The front camera of a wall-climbing inspection machine needs a housing that also holds its lamps.

Datum: the housing's front plane, on the camera's axis.
- Dome camera: a neck 70 mm in diameter runs from 6 behind the plane to the plane, with an O-ring in it. The clear bubble's neck, also 70, goes on to 9.8 in front. Behind the neck's shoulder a 54 mm body reaches back to 34. The shoulder has three M3 threads on a 31.5 mm radius.
- Four lamps, 15.9 mm in diameter, with 19 mm flanges that bear from behind and stand 7 deep. They should surround the dome.
- A cover with a flat face and a rubber gasket closes the back. Its hollow neck carries the housing on the machine and takes the leads. Its M4 screws lie 60.5 to either side and 41.5 above and below the axis.
- Camera and lamps give off 14 W.
- IP65, with spray and knocks.
- 100 a year.

With 14 W to shed and knocks to take, the housing should be metal. At 100 a year no casting tool pays, so it is milled from 6061-T6, with a body 132 x 94 x 44, and anodised.

It is hollowed from behind to 120 x 86, which leaves a 9 mm front wall. The 44 depth gives the camera body 10 mm behind it for its lead. The pocket's corners have 16 mm radii, which leaves solid metal for four M4 threads, 9 deep.

The dome drops in from the front. Its neck seals in a 70.2 mm bore with a lead-in for the O-ring, and rests on a 3 mm ledge; three screws pull it down from inside. A plain 45-degree chamfer can shave the O-ring as it enters, so the lead-in is 2 mm long at 20 degrees. That opens the mouth to 71.7, wider than the ring's 71. The lead-in's edges are honed round before the housing is anodised. A collar 78 in diameter rises 7 mm round the bubble's neck and shields it.

The lamp holes lie 43.5 to the sides and 30 up and down, where the flanges clear both dome and walls. They are 16 in diameter, and the lamps are glued in, which holds and seals them. The front edges are rounded to 5.

The model, in CadQuery:

```python
"""Camera block. From the front plane on the camera's axis, z points forward and y up, so UP in the code is toward the front."""

import math
import cadquery as cq

BOTH = (1, -1)
PITCH = {2: 0.4, 3: 0.5, 4: 0.7, 5: 0.8, 6: 1, 8: 1.25}
CLEAR = {2: 2.4, 3: 3.4, 4: 4.5, 5: 5.5, 6: 6.6, 8: 9}
LEAD_IN = 0.5
CAMERA_W = 132
CAMERA_H = 94
CAMERA_D = 44
CAMERA_R = 7
CAMERA_WALL, CAMERA_ROOM, CAMERA_SCREWS = 9, (120, 86, 16), [(s * 60.5, t * 41.5) for s in BOTH for t in BOTH]
LAMPS = [(s * 43.5, t * 30) for s in BOTH for t in BOTH]
LAMP_D = 16
DOME_NECK = 35
COLLAR_R = 39
COLLAR_H = 7
DOME_SEAT, DOME_CUP = -6, 54
DOME_LEAD, DOME_LEAD_ANGLE = 2, 20  # the dome's O-ring enters over this lead-in, whose edges are honed round before anodising
DOME_SCREWS = [(31.5 * math.cos(math.radians(a)), 31.5 * math.sin(math.radians(a))) for a in (90, 210, 330)]

FRONT = cq.Workplane("XY")
WALL = cq.Workplane("XY", origin=(0, 0, -CAMERA_WALL))
BACK = cq.Workplane("XY", origin=(0, 0, -CAMERA_D))


def tap_blind(body, plane, spots, m, depth):
    body = body.copyWorkplane(plane).pushPoints(spots).circle(m / 2).cutBlind(depth)
    return body.copyWorkplane(plane).pushPoints(spots).circle((m - PITCH[m]) / 2).cutBlind(depth + 2 * PITCH[m])


def make_camera_block():
    room_w, room_h, room_r = CAMERA_ROOM
    room = (
        BACK.box(room_w, room_h, CAMERA_D - CAMERA_WALL, centered=(True, True, False))
        .edges("|Z")
        .fillet(room_r)
    )

    neck_r = DOME_NECK + 0.1
    cup_r = (DOME_CUP + 1) / 2
    lead = DOME_LEAD * math.tan(math.radians(DOME_LEAD_ANGLE))
    dome = (
        cq.Workplane("XZ")
        .polyline([
            (0, COLLAR_H),
            (neck_r + lead, COLLAR_H),
            (neck_r, COLLAR_H - DOME_LEAD),
            (neck_r, DOME_SEAT),
            (cup_r, DOME_SEAT),
            (cup_r, -CAMERA_WALL),
            (0, -CAMERA_WALL),
        ])
        .close()
        .revolve(360, (0, 0, 0), (0, 1, 0))
    )

    case = (
        BACK.box(CAMERA_W, CAMERA_H, CAMERA_D, centered=(True, True, False))
        .edges("|Z")
        .fillet(CAMERA_R)
        .faces(">Z")
        .edges()
        .fillet(5)
        .copyWorkplane(FRONT)
        .circle(COLLAR_R)
        .extrude(COLLAR_H)
        .cut(room)
        .cut(dome)
        .copyWorkplane(FRONT)
        .pushPoints(LAMPS)
        .cskHole(LAMP_D, LAMP_D + 2 * LEAD_IN, 90)
        .copyWorkplane(WALL)
        .pushPoints(DOME_SCREWS)
        .circle(CLEAR[3] / 2)
        .cutBlind(CAMERA_WALL + DOME_SEAT)
    )
    return tap_blind(case, BACK, CAMERA_SCREWS, 4, 9)


result = make_camera_block()
```
